This cap closes the top of a bottle jack. It clamps the tank down, guides the ram, wipes it and stops the piston. Heights count from the cylinder's top end, up positive.

- Cylinder: M68 x 2 outside, threaded for 17 mm down from the end.
- Tank: its flat top is at +1 mm, of 2.28 mm sheet, with a 75.4 mm hole. A 75 x 81 x 1.5 mm seal lies on it.
- Ram: 49.85 mm, chromed, with a 49.5 x 3 O-ring round it.
- Piston: 60 mm across, to be stopped at +1 mm. The pressure is bled off before it arrives.
- Above: a ring on the press comes down to +18.3 mm when the jack is closed.

The space over the piston must breathe into the tank. Allow 2% of the 196 kN rating, 3.9 kN, as side load from the ram. The cap comes off for new seals, so a spanner must fit. We build 3,000 jacks a year.

Thread, ram bore and seal groove must share one axis, so I turn them in one chucking from thick C45 tube.

The cap is 31 mm tall, from -15 to +16 mm, which leaves 2.3 mm under the ring. It has 11 mm of M68 thread and then a relief. The inside step at +1 mm stops the piston, and it is also 1 mm clear of the cylinder's end. Tightening therefore clamps the tank and not the cylinder.

A 75 mm skirt passes through the tank, and an 82 mm collar presses on the flat seal at +2.5 mm.

The ram runs in a 50 mm bore with 0.15 mm of play. Above and below the O-ring groove, about 11 mm of bore remains in all, so 3.9 kN presses with 7 MPa.

A 2 mm hole through the skirt opens the space over the piston to the tank. The top 7 mm is a 65 mm hexagon for the spanner.

The model, in FreeCAD:

```python
"""Top cap. z = 0 is its lower end, 15 mm below the cylinder's top end; z points up."""

import math

import FreeCAD as App
import Part
from FreeCAD import Vector

GROOVE_W = 3.8
CAP_THREAD = 68
CAP_H = 31
CAP_D = 82
SKIRT_D = 75
SKIRT_H = 17.5
HEX_Z = 24
HEX_AF = 65
CAP_STOP, CAP_RELIEF_D, CAP_RELIEF_Z, CAP_BORE, CAP_GROOVE_D, CAP_GROOVE_Z, CAP_VENT = 16, 68.5, 11, 50, 55.1, 20.5, (2, 12.5)
CAP_OUTSIDE = [(SKIRT_D - 2, 0), (SKIRT_D, 1), (SKIRT_D, SKIRT_H), (CAP_D, SKIRT_H), (CAP_D, HEX_Z - 1)]
CAP_CROWN = [(CAP_D - 2, HEX_Z), (74, HEX_Z), (74, CAP_H - 1.5), (68, CAP_H)]


def turned(*sections):
    """A body of revolution about z from half sections of (diameter, height)."""
    points = [Vector(0, -d / 2, z) for section in sections for d, z in section]
    profile = Part.Face(Part.makePolygon(points + points[:1]))
    return profile.revolve(Vector(0, 0, 0), Vector(0, 0, 1), 360)


def groove(d, outer, start, end):
    return [(d, end), (outer, end), (outer, start), (d, start)]


def drill(shape, at, along, d, depth):
    start = at - along * 2
    return shape.cut(Part.makeCylinder(d / 2, depth + 2, start, along))


cap = turned(
    CAP_OUTSIDE,
    CAP_CROWN,
    [(CAP_BORE, CAP_H)],
    groove(CAP_BORE, CAP_GROOVE_D, CAP_GROOVE_Z, CAP_GROOVE_Z + GROOVE_W),
    [(CAP_BORE, CAP_STOP), (CAP_RELIEF_D, CAP_STOP), (CAP_RELIEF_D, CAP_RELIEF_Z)],
    [(CAP_THREAD, CAP_RELIEF_Z), (CAP_THREAD, 0)],
)

hex_r = HEX_AF / 2 / math.cos(math.radians(30))
corners = [
    Vector(hex_r * math.cos(math.radians(60 * i)), hex_r * math.sin(math.radians(60 * i)), HEX_Z)
    for i in range(6)
]
hexagon = Part.Face(Part.makePolygon(corners + corners[:1])).extrude(Vector(0, 0, CAP_H))
cap = cap.cut(Part.makeCylinder(CAP_D / 2, CAP_H, Vector(0, 0, HEX_Z)).cut(hexagon))

cap = drill(cap, Vector(0, SKIRT_D / 2, CAP_VENT[1]), Vector(0, -1, 0), CAP_VENT[0], 5)  # vents the room above the piston

result = cap.removeSplitter()
Part.show(result)
```
